A stabilised camera hangs under this plate, and the plate stands on four soft mounts. Positions are from the pan axis.

- Mounts: 15 mm across, M4 studs at (±45, ±45), below the plate.
- Bearing housing, below: 70 mm flange, four M3 threads on a 62 mm circle, on the x and y axes.
- Pan motor, below: four M3 threads on a 36 mm circle, at 45°.
- Slip ring: a 24 mm flange on the axis, fixed to the motor and standing up past the plate.
- Motor lead: comes up at (0, 19) through a 6.9 mm bush.

Four rubber bumpers, 10 mm across at (±32, ±32), hang 2 mm above the plate. In a 25 g landing the 1 kg camera throws the plate against them with 245 N in all. The deck is 11 mm above the plate. We need 300 a year.

Everything mounts on one plane, so a flat plate does it: 2 mm aluminium 6061-T6, laser-cut with all its holes and tumbled.

A 74 mm disc backs the housing's flange. Four diagonal arms, 16 mm wide, run out to the mounts, and the bumpers strike on these arms. Material between them would carry nothing, so it is left out.

In a landing each bumper presses with 61 N, 45 mm from the axis and so 8 mm outside the disc. That is 0.5 N·m on 16 × 2² / 6 = 10.7 mm³, or about 47 MPa. The arms meet the disc in 5 mm radii.

The centre hole is 25 mm and clears the slip ring's flange. M3 holes are 3.4 mm and M4 holes 4.5 mm. A 7 mm hole takes the bush that keeps the motor lead off the cut edge.

The part in FreeCAD (millimetres):

```python
"""Camera plate."""

import math
import FreeCAD as App
import Part
from FreeCAD import Vector

HOUSING_PCD = 62
PAN_BASE_PCD = 36
DAMPER_AT = 45
PLATE_T = 2
DAMPER_D = 15


def ring(diameter, count, start=0):
    angles = [math.radians(start + 360 * k / count) for k in range(count)]
    return [Vector(diameter / 2 * math.cos(a), diameter / 2 * math.sin(a), 0) for a in angles]


def grid(width, length):
    return [Vector(i * width / 2, j * length / 2, 0) for i in (1, -1) for j in (1, -1)]


def holes(places, d):
    return [Part.makeCylinder(d / 2, PLATE_T + 2, p - Vector(0, 0, 1)) for p in places]


HOUSING_BOLTS = ring(HOUSING_PCD, 4)
PAN_BASE_BOLTS = ring(PAN_BASE_PCD, 4, 45)
PLATE_BUSH = Vector(0, 19, 0)  # over the pan motor's lead

# One arm along +x and the arc of the disc to the next arm, repeated four times
disc_r = HOUSING_PCD / 2 + 6
arm_r = (DAMPER_D + 1) / 2
arm_end = math.sqrt(2) * DAMPER_AT
root = math.sqrt(disc_r**2 - arm_r**2)
mid = disc_r * math.sqrt(0.5)

quarter = [
    Part.LineSegment(Vector(root, -arm_r, 0), Vector(arm_end, -arm_r, 0)).toShape(),
    Part.Arc(Vector(arm_end, -arm_r, 0), Vector(arm_end + arm_r, 0, 0), Vector(arm_end, arm_r, 0)).toShape(),
    Part.LineSegment(Vector(arm_end, arm_r, 0), Vector(root, arm_r, 0)).toShape(),
    Part.Arc(Vector(root, arm_r, 0), Vector(mid, mid, 0), Vector(arm_r, root, 0)).toShape(),
]
outline = Part.Wire([
    edge.rotated(Vector(0, 0, 0), Vector(0, 0, 1), angle)
    for angle in (45, 135, 225, 315)
    for edge in quarter
])
plate = Part.Face(outline).extrude(Vector(0, 0, PLATE_T))

# Upright edges where the arms meet the disc
corners = [
    e for e in plate.Edges
    if abs(e.BoundBox.ZLength - PLATE_T) < 0.01
    and abs(math.hypot(e.CenterOfMass.x, e.CenterOfMass.y) - disc_r) < 0.1
]
plate = plate.makeFillet(5, corners)

cutters = holes([Vector(0, 0, 0)], 25)  # clears the slip ring's flange
for places, d in [(grid(2 * DAMPER_AT, 2 * DAMPER_AT), 4.5), (HOUSING_BOLTS + PAN_BASE_BOLTS, 3.4), ([PLATE_BUSH], 7)]:
    cutters += holes(places, d)

result = plate.cut(cutters)
Part.show(result)
```
